- Stands between two coils of different phases that share a slot in a 380 V motor.
- Datum: the motor's axis and the middle of a stack 100 long.
- Gap between the coils: 2 wide, along the slot's centreline.
- Inner end of the gap: the back of a wedge at radius 55.3. Outer end: the slot lining at radius 74.7.
- The coils' heads stand 14.5 out of each end of the stack; 17 is free there. At the slot's inner end they stand only 9.6 out.
- At the slot's outer end the sides of each head curve away from the gap, to a radius of 12, from 2.5 out of the stack.
- Pushed in lengthwise by hand after winding, then varnished in place.
- Winding near 115 °C.
- 36,000 a year.

Full line voltage can appear between the two coils, in the slot and where their heads pass each other. The strip must therefore fill the gap's height and outlast the heads at both ends.

It is class F PPSU sheet, cut on a steel-rule die. A thickness of 1 is stiff enough to push 130 along a slot without buckling into the turns, and leaves half of the 2 mm gap for uneven winding and varnish. The width of 19.3 fills the height from wedge to lining.

At 130 long it stands 15 out at each end, half a millimetre beyond the coils and inside the free 17. All four corners are cut back by 3, so the leading end finds its way in between the wires and either end can go first. The cut leaves the outer edge only 12 out, 2.5 short of the heads' tops. There each coil has already curved back by 12 − √(12² − 9.5²) = 4.7, so the two are about 11 apart, ample in air for 380 V. The inner edge, also 12 out, still passes the heads by 2.4.

The part in CadQuery (millimetres):

```python
"""Phase separator. Stands between the two coils of a slot, from the wedge to the liner's floor, and runs on past the winding heads.

x runs along the motor's axis from the middle of the stack. y points outward from the edge on the wedge, which lies at radius 55.3.
z is the thickness; the slot's centreline lies at z = 0.5.
"""

import cadquery as cq

STACK_L = 100
INSULATOR_H = 15
SEPARATOR_W, SEPARATOR_T, SEPARATOR_NOSE = 19.3, 1, 3

separator = (
    cq.Workplane("XY")
    .box(STACK_L + 2 * INSULATOR_H, SEPARATOR_W, SEPARATOR_T, centered=(True, False, False))
    .edges("|Z")
    .chamfer(SEPARATOR_NOSE)
)

result = separator
```
